Front face of the weatherproof pedestal under a robot's camera head, with four lamps that light the way.

Datum: the middle of the face, on the floor plate; y sideways, z up, mm. The pedestal's body is 146 wide and ends at z 138, under a top sheet. On each side a wing stands out to y ±145 between z 54 and 104. The side sheets, 2 thick with bends of 4 outside radius at the wing tips, will be welded to the back of your part along both its sides, wings included. Its foot and its top edge are glued to the floor plate and the top sheet. The side sheets are cut for a wing tip 13 behind the middle.

The lamps have a 16 mm thread, a 22 mm flange and a nut behind. All are at z 79: two at y ±64 shine straight ahead, two at y ±112 about 11 degrees outward. Rain and stone chips; no other load. Make 200 a year.

The lamps ask for two directions, and a bent sheet gives both without brackets. The face is one 2 mm blank of 5052-H32, cut by laser, with one bend in each wing.

The bends lie at y ±80, outside the 146 mm body. Each is therefore only 50 mm long, and the body stays flat for its welds. The wings turn back by 11.3 degrees, which brings their tips 13 mm behind the middle and aims the outer lamps. The bend also falls between the lamps: the inner flange ends at y 75 and the outer one begins at 101, so both seat on flat metal.

The lamp holes are 16.4 mm. The outline follows the side sheets, with 4 mm radii at the wing tips to match their bends. Its edges are cut square. The foot and the top edge lie against the floor plate and the top sheet. At the sides and wings the weld seams run behind the sheet, so if left square, the front corners of its edges stay sharp, where a hand meets them and paint is thin. They are therefore broken by 0.3 mm after welding, which leaves 1.7 mm of square edge in front of the seams. Paint follows after that.

The part in CadQuery (millimetres):

```python
"""Pedestal front. The wings sweep back. The face looks along -x and its middle lies at x = -76, not 0; y and z are the brief's."""

import math
import cadquery as cq

PEDESTAL, SHELL_T = (76, 73, 140), 2  # half length, half width, height
WING_Y, WING_Z, WING_BREAK, WING_SWEEP = 145, (54, 104), 80, 13
LIGHT_Y = (64, 112)
LIGHT_HOLE = 16.4
EDGE_BREAK = 0.3  # on the front corners that a hand meets, after welding

LIGHT_Z, WING_LEAN = sum(WING_Z) / 2, math.atan(WING_SWEEP / (WING_Y - WING_BREAK))


def mirrored(half):
    """An outline that is symmetric about its first axis, from its upper half."""
    return [*half, *[(u, -v) for u, v in reversed(half)]]


def pedestal_line(foot=0, top=PEDESTAL[2] - SHELL_T):
    """The robot's right side in outline, from the foot up."""
    y, (low, high) = PEDESTAL[1], WING_Z
    return [(y, foot), (y, low), (WING_Y, low), (WING_Y, high), (y, high), (y, top)]


def is_bare(edge):
    """Neither a bend line, nor glued to the floor plate or the top sheet."""
    at = edge.Center()
    bend_line = abs(edge.tangentAt(0.5).z) > 0.9 and abs(abs(at.y) - WING_BREAK) < 1
    return 1 < at.z < PEDESTAL[2] - SHELL_T - 1 and not bend_line


x, tip = -PEDESTAL[0], WING_Y - SHELL_T * math.sin(WING_LEAN)
tip_x = x + (tip - WING_BREAK) * math.tan(WING_LEAN)

# the bent sheet
section = mirrored([
    (x + SHELL_T, WING_BREAK - SHELL_T * math.tan(WING_LEAN / 2)),
    (tip_x + SHELL_T * math.cos(WING_LEAN), tip - SHELL_T * math.sin(WING_LEAN)),
    (tip_x, tip),
    (x, WING_BREAK),
])
sheet = cq.Workplane("XY").polyline(section).close().extrude(PEDESTAL[2])
sheet = (
    sheet.edges("|Z")
    .filter(lambda e: abs(abs(e.Center().y) - WING_BREAK) < 1 and e.Center().x > x + SHELL_T / 2)
    .fillet(SHELL_T)
)
sheet = sheet.edges("|Z and <X").fillet(2 * SHELL_T)

# the outline seen from the front
half = pedestal_line()
cross = (
    cq.Workplane("YZ")
    .polyline([*half, *[(-y, z) for y, z in reversed(half)]])
    .close()
    .extrude(-2 * PEDESTAL[0])
    .edges("|X")
    .filter(lambda e: abs(e.Center().y) < PEDESTAL[1] + 1 and 1 < e.Center().z < PEDESTAL[2] - SHELL_T - 1)
    .fillet(SHELL_T)
)
front = sheet.intersect(cross)

# the wing tips are rounded square to the sheet, as the laser cuts them
front = (
    front.edges("not |Z")
    .filter(lambda e: abs(e.Center().y) > WING_Y - SHELL_T)
    .fillet(2 * SHELL_T)
)
front = (
    front.faces()
    .filter(lambda f: f.normalAt().x < -0.9)
    .edges()
    .filter(is_bare)
    .chamfer(EDGE_BREAK)
)

# light holes, square to the sheet
for y in LIGHT_Y:
    lean = math.tan(WING_LEAN) if y > WING_BREAK else 0
    for s in (-1, 1):
        plane = cq.Plane(
            origin=(x + (y - WING_BREAK) * lean, s * y, LIGHT_Z),
            xDir=(0, 0, 1),
            normal=(-1, s * lean, 0),
        )
        front = front.cut(cq.Workplane(plane).circle(LIGHT_HOLE / 2).extrude(2 * SHELL_T, both=True))

result = front
```
